A breaker is racked by turning a screw with a crank. This block takes the screw's thrust, and backs two flat locks that stop the screw's square wheel. Datum: the screw's axis; x across, z up.

- Screw: 12 mm, passing through freely. A wheel in front and a collar behind, 22 mm across, stand 10.3 mm apart and bear on the block both ways with 2 kN.
- It is welded to a base at z = −19 and a side plate at x = +19.
- Lock plate, 2 mm thick, always in the block, where it slides 6 mm along the screw to lock or free the wheel: x = −13.3 to −11.3, from the base up to z = +12.
- Interlock bar, 2 mm thick, dropping in from above: x = +11.3 to +13.3, down to z = −14.
- Neither may give way by more than 0.6 mm when someone forces the crank.
- Quantity: 3,000 a year.

The wheel turns right in front of the block, so that is the best place to back the locks: they can't bend aside over so short a distance.

The block is 10 mm thick, which leaves 0.3 mm of play between wheel and collar, and 40 x 38 mm, so that it reaches the base and the side plate for welding. The 13 mm hole clears the screw. The collar bears on about 225 mm², which makes 9 MPa at 2 kN.

Each lock has a slot 3 mm wide, 0.5 mm clear on each side. One opens at the bottom and ends at z = +12.5, the other opens at the top and ends at −15. The first is open below because the lock plate, which slides in along the screw, reaches down to the base; the second is open above, where the bar drops in. 4.3 mm of steel remain between slot and hole. The narrow strip outside the right slot is held by the weld to the side plate.

Material is 12 mm plate of S355, laser cut with its slots; the hole is drilled, and both faces are milled to a thickness of 10 mm, +0/−0.1. Plate rolled to 10 mm may be 0.3 mm or more too thick, which would use up the play and jam the screw.

The part in OpenSCAD (millimetres):

```openscad
// Thrust block. Takes the screw's 2 kN between the lock wheel and a collar.
// Its slots back the lock plate and the interlock bar right beside that wheel,
// so that the crank cannot bend them aside.
// Drawn lying flat: x is across, y is up (the brief's z), and z runs along the
// screw, from the collar's face at 0 to the wheel's at 10.

$fn = 96;

BAR_GUIDE = [132, 76];
PORT = [41, 41];
FRAME_T = 3;
SCREW_D = 12;
FLOOR_Z = 16;
LEG_X = [11, 60];
LEG_TOP = 60;
LOCK_WHEEL = 22;
LOCK_T = 2;
LOCK_X = PORT[0] - LOCK_WHEEL / 2 - 0.3 - LOCK_T;
INTERLOCK_X = PORT[0] + LOCK_WHEEL / 2 + 0.3;
LOCK_Z = [FLOOR_Z + 2 * FRAME_T + 0.1, 53];
THRUST_T = 10;
BRACKET_TOP = FLOOR_Z + 2 * FRAME_T;
THRUST_LEFT = 20;
LOCK_SLOT = 3;
INTERLOCK_FOOT = 49;
LOCK_SLOTS = [
    [LOCK_X + LOCK_T / 2, BRACKET_TOP, LOCK_Z[1] + 0.5],
    [INTERLOCK_X + LOCK_T / 2, LEG_TOP, BAR_GUIDE[1] - INTERLOCK_FOOT - 1]
]; // middle, mouth, floor
CORNER_R = 2;
eps = 0.01;

module rect(u0, u1, v0, v1) {
    translate([min(u0, u1), min(v0, v1)])
        square([abs(u1 - u0), abs(v1 - v0)]);
}

module thrust_blank() {
    difference() {
        // only the top left corner is round
        hull() {
            rect(THRUST_LEFT, LEG_X[1], BRACKET_TOP, LEG_TOP - CORNER_R);
            rect(THRUST_LEFT + CORNER_R, LEG_X[1], BRACKET_TOP, LEG_TOP);
            translate([THRUST_LEFT + CORNER_R, LEG_TOP - CORNER_R])
                circle(r = CORNER_R);
        }
        translate(PORT)
            circle(d = SCREW_D + 1);
    }
}

// The screw's axis falls on the piece's origin.
linear_extrude(height = THRUST_T)
    translate(-PORT)
        difference() {
            thrust_blank();
            for (slot = LOCK_SLOTS) {
                x = slot[0];
                mouth = slot[1];
                floor_y = slot[2];
                rect(x - LOCK_SLOT / 2, x + LOCK_SLOT / 2,
                     mouth + sign(mouth - floor_y) * eps, floor_y);
            }
        }
```
